- Carries a servo motor on its machine and holds the front bearing. Distances run from the mounting face, positive into the motor.
- Machine: 80 H7 bore, 6 deep; four M6 screws on a 100 circle, at 45° to the motor's four sides.
- Bearing 20 × 47 × 14, from 7.5 to 21.5, sliding in its seat; a wave washer in front of it works at 1.5 high.
- Optional oil seal 18 × 35 × 7, fitted from the front.
- Frame: joint face at 30, socket 85.48 bore and 5 deep, sealed by a 1 mm O-ring; M4 threads 13 deep at (40.5, 24) from the axis and at quarter turns.
- Keep clear of the winding head (78 outside, 54.6 inside, from 17), the 80.1 stack from 25 with its key, 3 wide and 0.4 proud all along it, and the rotor from 22.5.
- Loads: 830 N radial at the bearing, 8.92 N m.
- IP67 at the frame joint, 90 °C. 20,000 a year.

Bearing, spigot and frame joint must run true to each other, while the rest is ribs and hollows. That suits an A380 die casting with its fits turned.

The bearing seat is 47.01 mm, so the outer ring can slide. At 830 N it sees 830/(47 × 14) = 1.3 MPa. Its nest is about 3 mm thick, stays 0.6 mm inside the winding head and ends 1 mm before the rotor. Six webs tie it to the outer wall. A 2 mm shoulder with a 31 mm hole stops the oil seal; the washer bears on the thicker floor outside it.

The tie screws' heads sink into notches 5 mm deep, so a 4 mm head stays below the mounting face; an M4 × 35 then has 10 mm of thread in the frame. Flats 43 mm from the axis clear the M6 heads by 2 mm. On the plain round they would have 0.2 mm. The frame spigot is 85.46 mm, with a groove that squeezes the O-ring by a quarter.

The part in build123d (millimetres):

```python
"""Front bracket."""

from functools import cache
from math import cos, radians, sin, sqrt, tan
from build123d import *

FLANGE_T = 10
FRAME_FROM = 30
DRAFT, CORE_DRAFT, STOCK, LEAD_IN = 1, 2, 0.5, 0.5  # die castings
FLANGE, FLANGE_DIAGONAL, BOLT_CIRCLE, BOLT_HOLE = 90, 120, 100, 6.6
SPIGOT_D, SPIGOT_H = 80, 5
RECESS_R, RECESS_FLOOR, RECESS_DRAFT, RECESS_BLEND, HUB_R = 36.5, 1.5, 4, 1.5, 24
SPOKE_W, SPOKE_TOP, SPOKE_DRAFT, SPOKES = 6, -2, 10, 3
SEAL_SEAT_D, SEAL_SEAT_TO = 35, 4  # takes the optional ISO 6194 oil seal 18 x 35 x 7
SEAL_STOP_D = 31  # bore of the shoulder that stops the seal
NOTCH_W, NOTCH_DEPTH, NOTCH_DRAFT = 8.6, 5, 8
BODY_R, RIB_IN, RIB_OUT, RIB_BLEND = 44.5, 20, 28, 0.8
BAND_TO, BAND_BLEND, RELIEF_TO, RELIEF_AT = 14, 1.5, 26.5, 43
TIE_AT = (40.5, 24)
RIB_CORE_AT, RIB_CORE_D, RIB_CORE_FROM, TIE_LEAD_D, TIE_LEAD_TO = (40.2, -24.1), 4.6, 5.5, 3.4, 15
FRAME_PILOT_D = 85.5
PILOT_PLAY = 0.04
PILOT_H = 4.5
GLAND_W = 1.5
GLAND_DEPTH = 0.75
GLAND_LAND = 1.5
ROOM_R, ROOM_FLOOR_R, STACK_ROOM_D = 40.3, 39.3, 81.4
FRONT_BEARING = (20, 47, 14)
FRONT_BEARING_Z = 7.5
SEAT_PLAY = 0.01
FRONT_FLOOR = 5.5
FRONT_SEAT_FLOOR = 6
FRONT_NEST_R = 26.5
STACK_FROM = 25
CLEARANCE = {2.5: 2.9, 3: 3.4, 4: 4.5}
FRONT_NEST_TO = FRONT_BEARING_Z + FRONT_BEARING[2]
DOWN = (Align.CENTER, Align.CENTER, Align.MAX)
OVER = Rot(180, 0, 0)


def lean(height, angle=DRAFT):
    """How far a drafted wall moves over a height."""
    return height * tan(radians(angle))


def swung(point, angle):
    """A point turned about the shaft."""
    c, s = cos(radians(angle)), sin(radians(angle))
    return point[0] * c - point[1] * s, point[0] * s + point[1] * c


def pattern(point, count, start=0):
    """A point repeated evenly round the shaft."""
    return [swung(point, start + 360 * k / count) for k in range(count)]


def level(z):
    return Plane.XY.offset(z)


BOLTS = pattern((BOLT_CIRCLE / 2, 0), 4, 45)
TIES = pattern(TIE_AT, 4)
RIB_CORES = pattern(RIB_CORE_AT, 4)


def outline(points, plane=Plane.XY):
    """A closed outline; a third number rounds that corner."""
    with BuildSketch() as sketch:
        with BuildLine():
            Polyline(*[p[:2] for p in points], close=True)
        make_face()
        for x, y, radius in (p for p in points if len(p) == 3):
            fillet(sketch.vertices().sort_by_distance((x, y, 0))[0], radius)
    face = sketch.face()
    return plane * (face if face.normal_at().Z > 0 else -face)


def half_section(points):
    """Radius and z of a round body."""
    return outline(points, Plane.XZ)


def oblong(x0, x1, y0, y1, z, radius=0):
    corner = (radius,) if radius else ()
    return outline([(x, y, *corner) for x, y in ((x0, y0), (x1, y0), (x1, y1), (x0, y1))], level(z))


@cache
def boss(d, height, draft=CORE_DRAFT):
    """A drafted boss that hangs down from its top face at z = 0."""
    with BuildPart() as part:
        Cone(d / 2 + lean(height, draft), d / 2, height, align=DOWN)
    return part.part


def pilot(d, face, height=PILOT_H):
    """Radius and z along a spigot, from its tip to the joint face, past the O-ring gland."""
    r = (d - PILOT_PLAY) / 2
    steps = [(r - 0.3, height), (r, height - 0.3), (r, GLAND_LAND + GLAND_W), (d / 2 - GLAND_DEPTH, GLAND_LAND + GLAND_W),
             (d / 2 - GLAND_DEPTH, GLAND_LAND), (r, GLAND_LAND), (r, 0)]
    return [(radius, face + z) for radius, z in steps]


def cast_pilot(d, face, height=PILOT_H):
    """A spigot as cast, with its stock, from its root to its tip."""
    return [(d / 2 + STOCK + lean(height), face + STOCK), (d / 2 + STOCK, face + height + STOCK)]


def outside_of(profile):
    """All that lies outside and beyond a turned profile, which runs from its innermost point outward."""
    (r0, z0), (_, z1) = profile[0], profile[-1]
    far = z0 + (z0 - z1)
    return half_section([*profile, (FLANGE_DIAGONAL, z1), (FLANGE_DIAGONAL, far), (r0, far)])


def inside_of(profile):
    return half_section([(0, profile[0][1]), *profile, (0, profile[-1][1])])


FRONT_JOINT = [(STACK_ROOM_D / 2 - 1, FRAME_FROM + PILOT_H), *pilot(FRAME_PILOT_D, FRAME_FROM)]
FRONT_STACK_ROOM = [(STACK_ROOM_D / 2, FRAME_FROM + PILOT_H), (STACK_ROOM_D / 2, STACK_FROM - 1), (ROOM_FLOOR_R, STACK_FROM - 2)]
FRONT_SEAT_R = (FRONT_BEARING[1] + SEAT_PLAY) / 2
FRONT_SEAT = [(FRONT_SEAT_R + LEAD_IN, FRONT_NEST_TO), (FRONT_SEAT_R, FRONT_NEST_TO - LEAD_IN), (FRONT_SEAT_R, FRONT_SEAT_FLOOR)]
MOUNTING_FACE = [(SPIGOT_D / 2 - LEAD_IN, -SPIGOT_H), (SPIGOT_D / 2, LEAD_IN - SPIGOT_H), (SPIGOT_D / 2, 0)]
SEAL_SEAT = [(SEAL_SEAT_D / 2 + LEAD_IN, -SPIGOT_H), (SEAL_SEAT_D / 2, LEAD_IN - SPIGOT_H), (SEAL_SEAT_D / 2, SEAL_SEAT_TO)]


def front_recess():
    """The hollow between hub and spigot, crossed by three low spokes."""
    slope = lean(SPIGOT_H + RECESS_FLOOR, RECESS_DRAFT)
    with BuildPart() as part:
        revolve(half_section([(HUB_R, -SPIGOT_H), (RECESS_R, -SPIGOT_H), (RECESS_R - slope, RECESS_FLOOR), (HUB_R + slope, RECESS_FLOOR)]), Axis.Z)
        with BuildSketch(level(RECESS_FLOOR)):
            with PolarLocations((HUB_R + RECESS_R) / 2, SPOKES):
                Rectangle(RECESS_R - HUB_R + 4, SPOKE_W + 2 * lean(RECESS_FLOOR - SPOKE_TOP, SPOKE_DRAFT))
        extrude(amount=SPOKE_TOP - RECESS_FLOOR, taper=SPOKE_DRAFT, mode=Mode.SUBTRACT)
        fillet(part.edges().filter_by_position(Axis.Z, SPOKE_TOP - 0.1, SPOKE_TOP + 0.1).filter_by(GeomType.LINE), 0.6)
        fillet([e for e in part.edges() if e.center().Z > SPOKE_TOP - 0.1 and (e.geom_type != GeomType.LINE or e.center().Z > RECESS_FLOOR - 0.1)], RECESS_BLEND)
    return part.part


def front_ribs(more, height):
    """The pair of ribs on the +x side of the front bracket, blended into the round body."""
    top, inner, outer = BODY_R + more, RIB_IN - more, RIB_OUT + more
    toe, root = ((sqrt((top - 0.1) ** 2 - y ** 2), y) for y in (inner - 2, inner))
    with BuildPart() as part:
        extrude(outline([(RIB_OUT + 2, toe[1]), toe, (*root, RIB_BLEND), (top, inner, RIB_BLEND), (top, outer, RIB_BLEND), (RIB_OUT + 2, outer)],
                        level(FLANGE_T)), height, taper=DRAFT)
        mirror(about=Plane.XZ)
    return part.part


def front_band(more):
    """The band that ties a pair of ribs together behind the flange, blended into both."""
    with BuildPart() as part:
        extrude(oblong(RIB_OUT + 2, BODY_R + more, -TIE_AT[1], TIE_AT[1], FLANGE_T), BAND_TO + BAND_BLEND - FLANGE_T, taper=DRAFT)
        with BuildSketch(Plane.YZ):
            with Locations((0, BAND_TO)):
                RectangleRounded(2 * (RIB_IN - more + 0.2), FLANGE_T, BAND_BLEND, align=(Align.CENTER, Align.MIN))
        extrude(amount=FLANGE, mode=Mode.SUBTRACT)
    return part.part


@cache
def front_casting():
    body_to = FRAME_FROM + STOCK
    root, tip = lean(FRAME_FROM - FLANGE_T), FRAME_FROM + PILOT_H + STOCK
    with BuildPart() as part:
        with BuildSketch(level(FLANGE_T)) as flange:
            Rectangle(FLANGE + 2 * lean(FLANGE_T), FLANGE + 2 * lean(FLANGE_T))
            Circle(FLANGE_DIAGONAL / 2 + lean(FLANGE_T), mode=Mode.INTERSECT)
            fillet(flange.vertices(), 2)
        extrude(amount=-FLANGE_T - STOCK, taper=DRAFT)
        revolve(inside_of([(SPIGOT_D / 2 + STOCK, -SPIGOT_H), (SPIGOT_D / 2 + STOCK + lean(SPIGOT_H), 0)]), Axis.Z)
        revolve(inside_of([(BODY_R + root - 0.05, FLANGE_T), (BODY_R - 0.05, body_to), *cast_pilot(FRAME_PILOT_D, FRAME_FROM)]), Axis.Z)
        # flats that clear the heads of the mounting bolts
        with PolarLocations(0, 4, 45):
            with Locations((RELIEF_AT, 0, FLANGE_T)):
                Box(FLANGE_T, RIB_IN, RELIEF_TO - FLANGE_T, align=(Align.MIN, Align.CENTER, Align.MIN), mode=Mode.SUBTRACT)
        with PolarLocations(0, 4):
            add(front_ribs(root, body_to - FLANGE_T))
            add(front_band(root))
        add(front_recess(), mode=Mode.SUBTRACT)
        for angle in range(0, 360, 90):
            extrude(Rot(0, 0, angle) * notch_section(), NOTCH_DEPTH + STOCK, taper=NOTCH_DRAFT, mode=Mode.SUBTRACT)
        # winding room, bearing nest and its webs
        revolve(half_section([(0, tip), (ROOM_R, tip), (ROOM_FLOOR_R, FRONT_FLOOR, 1.5), (FRONT_NEST_R + lean(FRONT_NEST_TO - FRONT_FLOOR, CORE_DRAFT), FRONT_FLOOR, 1.5),
                              (FRONT_NEST_R, FRONT_NEST_TO), (FRONT_SEAT_R - 0.3, FRONT_NEST_TO), (FRONT_SEAT_R - 0.8, FRONT_SEAT_FLOOR + STOCK, 0.8),
                              (SEAL_STOP_D / 2, FRONT_SEAT_FLOOR + STOCK), (SEAL_STOP_D / 2 + 0.1, SEAL_SEAT_TO - STOCK), (SEAL_SEAT_D / 2 - 0.7, SEAL_SEAT_TO - STOCK, 0.8),
                              (SEAL_SEAT_D / 2 - 0.3, -SPIGOT_H), (0, -SPIGOT_H)]), Axis.Z, mode=Mode.SUBTRACT)
        with BuildSketch(level(FRONT_FLOOR)):
            with PolarLocations((FRONT_NEST_R + ROOM_R) / 2, 6, 30):
                Rectangle(ROOM_R - FRONT_NEST_R + 1, 3)
        extrude(amount=BAND_TO - FRONT_FLOOR, taper=CORE_DRAFT)
        # cored leads for the mounting holes, and holes that lighten the ribs without a screw
        with Locations(*[Pos(x, y, FLANGE_T) for x, y in BOLTS]):
            add(boss(BOLT_HOLE - 1.1, FLANGE_T + STOCK), mode=Mode.SUBTRACT)
        with Locations(*[Pos(x, y, TIE_LEAD_TO) for x, y in TIES]):
            add(boss(TIE_LEAD_D, TIE_LEAD_TO - NOTCH_DEPTH), mode=Mode.SUBTRACT)
        with Locations(*[Pos(x, y, RIB_CORE_FROM) * OVER for x, y in RIB_CORES]):
            add(boss(RIB_CORE_D, body_to - RIB_CORE_FROM, DRAFT), mode=Mode.SUBTRACT)
    return part.part


def notch_section():
    """The mouth of the notch round a tie screw's head."""
    with BuildSketch(level(-STOCK)) as sketch:
        with Locations((TIE_AT[0] + NOTCH_W / 2, TIE_AT[1])):
            SlotCenterToCenter(NOTCH_W, NOTCH_W + 2 * lean(NOTCH_DEPTH + STOCK, NOTCH_DRAFT))
    return sketch.sketch


with BuildPart() as part:
    add(front_casting())
    revolve(outside_of(FRONT_JOINT), Axis.Z, mode=Mode.SUBTRACT)
    revolve(outside_of(MOUNTING_FACE), Axis.Z, mode=Mode.SUBTRACT)
    for bore in (FRONT_STACK_ROOM, FRONT_SEAT, SEAL_SEAT):
        revolve(inside_of(bore), Axis.Z, mode=Mode.SUBTRACT)
    with Locations(*BOLTS):
        Hole(BOLT_HOLE / 2)
    with Locations(*TIES):
        Hole(CLEARANCE[4] / 2)

result = part.part
```
